A toy's water pump is worked through two bell-crank levers, one on each side of the gearbox. Design the near one. Places are (toward the tail, up) from its pivot in mm, with the pump rod pushed home; levels run outward from the gearbox wall.

- Pivot: split stud on the wall, 3.8 mm shank, barbs holding at level 3.7.
- Drive link at (−14.5, −0.5): its foot, 4.1 mm in radius, fills levels 5.1 to 7.1. A 3.8 mm snap pin stands out of it, with barbs holding at 11.1. From 4.9 mm up the link from this pin, the link is thicker and reaches level 10.1.
- Pump rod at (−1.8, −28.3): a 3.8 mm journal, free from −2.9 to 1.7 between two shoulders. The outer shoulder is a 6 mm disc that reaches level 4.9. The child swings the rod up from below, by hand, and it must stay in.
- The lever swings 41° and draws the rod toward the tail.
- With the water blocked, the rod loads each lever with 5.5 N along the body.
- Splashes of water; 100,000 a year.

Three joints at three levels make this a stepped piece, and injection moulding in acetal forms it in one. The parting steps with it, to the fork's outer face and up to the pad's inner one. In two places only steel from the wall's side can form the piece. If the post's upper face narrowed away from the wall, it would trap this steel under the pad by 7.1 × tan 1° = 0.12 mm; the foot's faces would do so under the main plate by 2.9 × tan 1° = 0.05 mm. That face of the post and the whole foot therefore lean 1° the other way.

The main plate runs from 0.2 to 5.0 beside the wall and is hollow from behind. Its pivot hole ends at 3.6 in a sharp edge, inside a 5.2 mm recess for the barbs. The foot drops inward to a fork 4.2 mm thick, which leaves 0.2 mm to each shoulder of the journal.

The fork opens downward, so the rod can be swung in. At the far end of the swing this opening has turned 40°, and about 5.5 × sin 40° = 3.5 N pushes the journal toward it. The throat is therefore 3.3 mm, 0.5 mm under the journal. A 1.2 mm relief slot frees the 1.35 mm front jaw to spring as the rod goes in. In ABS this jaw would not last: it is some 5 mm long and must give 0.5 mm, which strains its root by about 1.5 × 1.35 × 0.5 / 5² = 4 %, and ABS yields at 2 to 3 %. The lever is therefore moulded in acetal, which yields near 9 %.

The side arm climbs past the link on a post just below the link's foot. It ends in a pad outside the link, where the pin's barbs can catch. A spare 4 mm hole sits beside the fork.

The model, in FreeCAD:

```python
"""Near lever, in acetal. X runs toward the tail and Y up, from its pivot; Z runs outward from the gearbox's middle plane, and the wall stands at Z = 12.5."""

import FreeCAD as App
import Part
from FreeCAD import Vector
from math import acos, atan2, cos, degrees, hypot, radians, sin, tan


def polar(length, angle, start=(0, 0)):
    return start[0] + length * cos(radians(angle)), start[1] + length * sin(radians(angle))


def bearing(a, b):
    return degrees(atan2(b[1] - a[1], b[0] - a[0]))


def apart(a, b):
    return hypot(b[0] - a[0], b[1] - a[1])


def plus(a, b):
    return a[0] + b[0], a[1] + b[1]


HOLE = 4
BOSS = 6.2
WALL = 1.4
DRAFT, FINE_DRAFT = 1, 0.6
LEAD = 0.3
EDGE = 0.35
PLAY = 0.1
BARB_ROOM = 5.2
DISC_OUT = 17.4
ORIGIN = (0, 0)
LINK_THIN = 2
LINK_IN = DISC_OUT + 2 * PLAY
LEVER_PIN, LEVER_FORK, LEVER_SPARE = (-14.5, -0.5), (-1.8, -28.3), (6.8, -29.5)
LEVER_IN, LEVER_OUT, LEVER_CATCH, FORK_IN, FORK_OUT = 12.7, 17.5, 16.1, 9.8, 14
PAD_IN = LINK_IN + LINK_THIN + 2 * PLAY
PAD_OUT = PAD_IN + 3.7
INNER = -0.005  # a nearly sharp inside corner, which the draft opens into a cone
LEVER = [(0, 0, 3.5), (-4.6, -6), (-6, -17), (-6, -24.4), (3.5, -24.4)]
LEVER_FOOT = [(-5.8, -20), (-5.8, -31.6), (2, -31.6), (2.6, -30.2, INNER), (*LEVER_SPARE, 3.5), (3.3, -24.8, INNER), (3.3, -20)]
LEVER_PAD = [(*LEVER_PIN, 3.5), (-17, -9.6, 1), (-12, -9.6, 1)]
LEVER_WEB = [(-17.7, -10.3), (-14.5, -10.6), (-5, -22), (-3.5, -22), (-3.5, -5.4), (-17.7, -5.4)]
FORK_THROAT, FORK_JAW, FORK_RELIEF = 3.3, 1.35, 1.2


def belt(nodes, level, inset=0):
    """The outline round corners (x, y) and circles (x, y, radius), counter-clockwise; a negative radius rounds an inside corner."""
    nodes = [(n[:2], n[2] if len(n) > 2 else 0) for n in nodes]
    outs = [bearing(a, b) - degrees(acos((ra - rb) / apart(a, b)))
            for (a, ra), (b, rb) in zip(nodes, nodes[1:] + nodes[:1])]
    corners = []
    for (centre, r), out, next_out in zip(nodes, outs[-1:] + outs[:-1], outs):
        turn = (next_out - out) % 360 - (360 if r < 0 else 0)
        if r:
            corners.append([Vector(*polar(r - inset, out + turn * t, centre), level) for t in (0, 0.5, 1)])
        else:
            corners.append([Vector(*polar(-inset / cos(radians(turn / 2)), out + turn / 2, centre), level)])
    edges = []
    for corner, onward in zip(corners, corners[1:] + corners[:1]):
        if len(corner) == 3:
            edges.append(Part.Arc(*corner).toShape())
        edges.append(Part.LineSegment(corner[-1], onward[0]).toShape())
    return Part.Wire(edges)


def disc(at, d, start, end):
    """A round that narrows by its draft from one level to another."""
    high = abs(end - start)
    return Part.makeCone(d / 2, d / 2 - high * tan(radians(DRAFT)), high,
                         Vector(*at, start), Vector(0, 0, 1 if end > start else -1))


def oblong(at, wide, high):
    return [plus(at, p) for p in ((-wide / 2, -high / 2), (wide / 2, -high / 2), (wide / 2, high / 2), (-wide / 2, high / 2))]


def strip(a, b, wide):
    return [(*a, wide / 2), (*b, wide / 2)]


def drawn(nodes, start, end, edge=0, draft=DRAFT):
    """An outline extruded from one level to another; it narrows by its draft, and its far edge may be rounded."""
    if not draft:
        return Part.Face(belt(nodes, start)).extrude(Vector(0, 0, end - start))
    inset = abs(end - start) * tan(radians(draft))
    solid = Part.makeLoft([belt(nodes, start), belt(nodes, end, inset)], True, True)
    if edge:
        rim = [e for e in solid.Edges if all(abs(v.Z - end) < 1e-4 for v in e.Vertexes)]
        solid = solid.makeFillet(edge, rim)
    return solid


def prism(points, along):
    """A plain polygon of 3D points, extruded."""
    return Part.Face(Part.makePolygon(points + points[:1])).extrude(along)


def turned(profile, at=ORIGIN):
    """(radius, level) points revolved about the upright through a place."""
    points = [Vector(r, 0, z) for r, z in profile]
    face = Part.Face(Part.makePolygon(points + points[:1]))
    return face.revolve(Vector(0, 0, 0), Vector(0, 0, 1), 360).translated(Vector(*at, 0))


def hole(at, mouth, end, d=HOLE, through=True):
    """A hole with a lead-in at each open end."""
    way, r = (1 if end > mouth else -1), d / 2
    far = [(r, end - way * LEAD), (r + LEAD / 2, end)] if through else [(r, end)]
    return turned([(0, mouth), (r + LEAD / 2, mouth), (r, mouth + way * LEAD), *far, (0, end)], at)


def snap_hole(at, mouth, end):
    """A hole with a sharp far edge, for barbs to catch on."""
    return hole(at, mouth, end, through=False)


def make_near_lever():
    """Bell crank: the link pulls on its side arm, and its fork carries the pump rod's head."""
    heel = LEVER[-1][1]
    lever = drawn(LEVER, LEVER_IN, LEVER_OUT, EDGE)
    lever = lever.cut(prism([Vector(-8, y, z) for y, z in
        ((heel - 0.1, FORK_OUT), (heel + 2, LEVER_OUT + 0.1), (heel - 0.1, LEVER_OUT + 0.1))], Vector(14, 0, 0)))
    lever = lever.fuse(drawn(LEVER_FOOT, FORK_OUT, FORK_IN)).removeSplitter()  # narrows toward the wall, as the steel from that side forms it
    lever = lever.fuse(drawn(LEVER_WEB, LEVER_IN, LEVER_IN + 2.6)).removeSplitter()
    lever = lever.fuse(drawn(oblong((-14.5, -7.7), 7.2, 6), LEVER_IN, PAD_IN + 1)).removeSplitter()
    lever = lever.cut(drawn(oblong((-14.5, -2.6), 9, 5.2), LEVER_IN, PAD_OUT))  # leans the post's upper face, so that the steel under the pad comes out
    lever = lever.fuse(prism([Vector(x, -10.2, z) for z, x in
        ((LEVER_IN + 1, -11.5), (PAD_IN + 1, -11.5), (LEVER_OUT - 0.4, -4.2), (LEVER_IN + 1, -4.2))], Vector(0, 4.6, 0))).removeSplitter()
    lever = lever.fuse(drawn(LEVER_PAD, PAD_IN, PAD_OUT - 0.5, EDGE)).removeSplitter()
    lever = lever.fuse(disc(LEVER_PIN, BOSS, PAD_OUT - 0.5, PAD_OUT)).removeSplitter()
    lever = lever.cut(drawn([(-4.4, -17), (-4.4, -18.6), (2.1, -18.6), (2.1, -3.6), (-2, -3.6), (-3.2, -6.4)], LEVER_IN, LEVER_OUT - WALL))
    lever = lever.cut(drawn(oblong((-1.2, -22.1), 6.4, 1.6), FORK_IN, FORK_OUT))
    lever = lever.cut(drawn(oblong((-14.5, -7.9), 4.2, 2.6), LEVER_IN, PAD_OUT - 2))
    lever = lever.cut(drawn(oblong((-8, -7.9), 6, 2.2), LEVER_IN, LEVER_OUT - 1.6))
    lever = lever.cut(disc(ORIGIN, BARB_ROOM, LEVER_OUT, LEVER_CATCH))
    lever = lever.cut(snap_hole(ORIGIN, LEVER_IN, LEVER_CATCH))
    lever = lever.cut(snap_hole(LEVER_PIN, PAD_IN, PAD_OUT))
    lever = lever.cut(disc(LEVER_SPARE, BARB_ROOM - 0.4, FORK_OUT, FORK_OUT - 1))
    lever = lever.cut(hole(LEVER_SPARE, FORK_IN, FORK_OUT - 1))
    mouth = [plus(LEVER_FORK, p) for p in ((-2.3, -3.5), (2.3, -3.5), (FORK_THROAT / 2, -2), (FORK_THROAT / 2, 0), (-FORK_THROAT / 2, 0),
        (-FORK_THROAT / 2, -2))]
    lever = lever.cut(Part.makeCylinder(HOLE / 2, FORK_OUT - FORK_IN, Vector(*LEVER_FORK, FORK_IN)))
    lever = lever.cut(drawn(mouth, FORK_IN, FORK_OUT, draft=0))
    relief = LEVER_FOOT[0][0] + FORK_JAW + FORK_RELIEF / 2  # frees the fork's front jaw to spring
    lever = lever.cut(drawn(strip((relief, LEVER_FORK[1]), (relief, heel - 0.55), FORK_RELIEF), FORK_IN, FORK_OUT + 0.1, draft=FINE_DRAFT))
    return lever.removeSplitter()


result = make_near_lever()
Part.show(result)
```
